The joint between an actuator's body and its motor block has to keep out hose water and coolant. Positions are from the rod axis, y upward, in mm.

- Body's end face: a 44 barrel with flats at 21.5 on the top and sides and at 20.5 underneath, and a rib of 4.5 radius round each screw; its mouth is 38 across.
- Four M4 screws on a 34 square pass through the joint.
- On each side of the body a switch groove, 4.2 across, ends at the joint, centred at x = ±19.4, y = −11.9; its end must be closed.
- Inside the joint is a metal collar, 35 across, which holds the gap at 1.15 ± 0.04.
- Motor block: a flat face, 45 square.
- 1,500 a year.

A flat seal with holes, at this volume, is a job for a steel-rule die and rubber sheet. Chloroprene stands both coolant and weather.

The gap is fixed by metal, so the thickness sets the squeeze. Sheet of 1.5 mm is pressed by 0.35, or 23%. Such sheet varies from 1.3 to 1.7; the thinnest in the widest gap, 1.19, is still squeezed by 8%.

The 35.2 bore slips over the collar, which centres the gasket while the block is fitted. The outline follows the barrel, with a round ear at each screw. The die needs webs of at least 3 mm, so each 4.3 hole has 3 mm round it; the ring itself is 4.4 wide. Low on both sides I widen the outline to 44 between y = −17 and −9.2, which covers the grooves' ends. Where the ears run into the round outline, the corners are rounded to 2.5, so the rubber doesn't tear there.

The model, in CadQuery:

```python
"""Body gasket."""

import math
import cadquery as cq

GASKET_T = 1.5  # sheet of 1.3 to 1.7
GASKET_WEB = 3  # the least that a steel-rule die leaves
BODY_W = 44
BARREL_D = 44
RIB_SQUARE = 34
VALLEY_R = 2.5
LIP_SHOULDER = -9.2
LIP_TIP = -10.9
RIBS = [(sx * RIB_SQUARE / 2, sy * RIB_SQUARE / 2) for sx, sy in ((1, 1), (-1, 1), (-1, -1), (1, -1))]
HOLDER_COLLAR_D = 35  # meets the motor block, and so limits the gasket's squeeze
BODY_GASKET_BORE, BODY_GASKET_HOLE_D = HOLDER_COLLAR_D + 0.2, 4.3


def is_valley(edge):
    c = edge.Center()
    return abs(math.hypot(c.x, c.y) - BARREL_D / 2) < 1e-4 and min(abs(c.x), abs(c.y)) > -LIP_TIP


gasket = (
    cq.Workplane("XY")
    .circle(BARREL_D / 2)
    .extrude(GASKET_T)
    .pushPoints(RIBS)
    .circle(BODY_GASKET_HOLE_D / 2 + GASKET_WEB)
    .extrude(GASKET_T)
    # closes the switch grooves' ends
    .moveTo(0, (LIP_SHOULDER - RIB_SQUARE / 2) / 2)
    .rect(BODY_W, RIB_SQUARE / 2 + LIP_SHOULDER)
    .extrude(GASKET_T)
    .edges("|Z")
    .filter(is_valley)
    .fillet(VALLEY_R)
)

gasket = (
    gasket.faces(">Z")
    .workplane(origin=(0, 0, 0))
    .hole(BODY_GASKET_BORE)
    .pushPoints(RIBS)
    .hole(BODY_GASKET_HOLE_D)
)

result = gasket
```
